Two inductive switches tell a print carriage that it has run too far. They need a target on the carriage.

- Along the travel, measured from the machine's middle, the switch axes stand at ±1154 mm. Each must trip when the carriage's centre is 1122 to 1124 mm out. A normal pass ends at 1120, and buffers begin at 1140.
- A switch answers when the target's edge is 6 to 4 mm short of its axis.
- The target fixes under the carriage's 40 mm wide tail by two M4 threads, 20 mm apart along the travel and centred on the carriage.
- From that screw line the switch faces extend from 9 to 27 mm rearward, 4 mm below the tail's underside. A fixed wall stands at 27 mm.
- The switches sense steel up to 5 mm away. Speed is 0.7 m/s and the air is dusty. One machine takes one; 100 are built a year.

The trip point sets the length. The edge must stand 6 mm short of the switch at 1154 when the carriage is at 1122, so it lies 26 mm from the carriage's centre. The same holds at the other end, which makes the flag 52 mm long and lets one piece serve both switches.

It is flat 2 mm S235, laser-cut: inductive switches sense mild steel best. Under the tail it leaves 2 mm of air to the switch, well within their 5. It is 30 mm wide and reaches 23 mm behind the screws. That covers 14 of the switch's 18 mm and keeps 4 mm from the wall.

The button heads of the screws hang lower than the 2 mm gap allows. They pass safely because they sit in front of the switches. Zinc plating keeps rust off without a thick coat, and the corners are rounded by 2 mm.

The model, in CadQuery:

```python
"""Scan flag. x runs along the travel from the carriage's centre and +y rearward, with the screw line at y = 93; the top, z = 0, lies against the tail's underside."""

import cadquery as cq

CLEAR = {3: 3.4, 4: 4.5, 5: 5.5, 6: 6.6, 8: 9, 10: 11}  # ISO 273, medium


def row(pitch, count, middle=0):
    return [middle + pitch * (k - (count - 1) / 2) for k in range(count)]


PANEL = 2
SCAN_TRIP = 1122
LIMIT_X = 1154
SWITCH_LEAD = 6  # a switch may answer when the flag's edge is this far short of its axis
FLAG, FLAG_Y, FLAG_SCREWS = (2 * (LIMIT_X - SWITCH_LEAD - SCAN_TRIP), 30), 101, [(x, 93) for x in row(20, 2)]  # steel target over the switches

flag = (
    cq.Workplane("XY")
    .center(0, FLAG_Y)
    .rect(*FLAG)
    .extrude(-PANEL)
    .edges("|Z")
    .fillet(2)
)
screw_holes = cq.Workplane("XY").pushPoints(FLAG_SCREWS).circle(CLEAR[4] / 2).extrude(-PANEL)

result = flag.cut(screw_holes)
```
